- Rocks with a laser scanner. It tells a switch which side of level the scanner is on, and ends its travel on a fixed pin.
- Datum: tilt axis and the hub's flange face; angles from straight down with the scanner level.
- Hub: flange of 34 diameter, collar of 18 through the middle, two M3 threads on a 26 circle, at 45° and 225°, anticlockwise as seen from the switch. Two other screw tips come to the face 13 either side of the axis.
- Pin: 5 diameter, 21 below the axis. Travel must end at ±50°.
- Switch: 5 diameter, 29 below the axis, its face 3 from the flange. It senses steel at up to 1.5 and aluminium at up to 0.7.
- It must change state at level and stay the same through each half of the travel.
- Peak torque at the stops: 3 N m.
- Indoor dust. Two a year.

Flag and end stop lie in one plane, so one flat piece cut by laser does both. It is 2 mm thick and leaves 1 mm to the switch. Aluminium would not be sensed there. 430 stainless is magnetic, so an inductive switch sees it at full range.

- The vane is 9 mm wide, centred on the switch's 29 mm radius, and runs from 0 to 80°. Its edge at 0° marks level. It covers the switch through all of one half and none of the other, so the drive knows which way to turn after start.
- Two horns begin at ±56.8°: 50° of travel plus 6.8° for the pin's half width at 21 mm.
- At 3 N m the pin pushes with 143 N. The horn's root, about 7 x 2 mm, sees some 36 MPa.
- Two holes take the screws, and two more clear the other screws' tips.

CAD program (CadQuery, mm):

```python
"""Tilt flag. x is up; z points to the switch, and z = 6 is the hub's flange face. Its vane lies before the switch through one half of the range, and the vane's edge marks the level scanner; its two horns end the range on the stop pin"""

import math
import cadquery as cq

TILT_RANGE = 50
CLEAR = {2: 2.4, 2.5: 2.9, 3: 3.4, 4: 4.5, 5: 5.5, 6: 6.6}
FLAG_W = 9
YOKE_SCREW_Y = 13
YOKE_FLANGE_D = 34
YOKE_FLANGE_T = 6
TILT_HUB_D = 18
TILT_FLAG_T = 2
TILT_FLAG_PCD = 26
TILT_FLAG_ANGLE = 80
TILT_SWITCH_R = 29
TILT_PIN_D = 5
TILT_PIN_R = 21


def circle(pcd, count, start=0):
    """The points of a bolt circle."""
    turns = [math.radians(start + 360 * i / count) for i in range(count)]
    return [(pcd / 2 * math.cos(a), pcd / 2 * math.sin(a)) for a in turns]


YOKE_HOLES = [(0, s * YOKE_SCREW_Y) for s in (-1, 1)]
TILT_FLAG_HOLES = circle(TILT_FLAG_PCD, 2, 45)


def sector(inner, outer, start, end):
    """Part of a ring, between two angles from -x."""

    def at(r, angle):
        a = math.radians(180 + angle)
        return (r * math.cos(a), r * math.sin(a))

    middle = (start + end) / 2
    return (
        cq.Workplane("XY", origin=(0, 0, YOKE_FLANGE_T))
        .moveTo(*at(inner, start))
        .lineTo(*at(outer, start))
        .threePointArc(at(outer, middle), at(outer, end))
        .lineTo(*at(inner, end))
        .threePointArc(at(inner, middle), at(inner, start))
        .close()
        .extrude(TILT_FLAG_T)
    )


horn = TILT_RANGE + math.degrees(math.asin(TILT_PIN_D / 2 / TILT_PIN_R))
vane = TILT_SWITCH_R - FLAG_W / 2
hub = YOKE_FLANGE_D / 2

flag = (
    cq.Workplane("XY", origin=(0, 0, YOKE_FLANGE_T))
    .circle(hub)
    .circle(TILT_HUB_D / 2 + 0.15)
    .extrude(TILT_FLAG_T)
    .union(sector(hub, vane, horn, TILT_FLAG_ANGLE))
    .union(sector(hub, vane, -TILT_FLAG_ANGLE, -horn))
    .union(sector(vane, vane + FLAG_W, 0, TILT_FLAG_ANGLE))
    .pushPoints(TILT_FLAG_HOLES + YOKE_HOLES)  # the last two clear the tips of the yoke's screws
    .circle(CLEAR[3] / 2)
    .cutThruAll()
)

result = flag
```
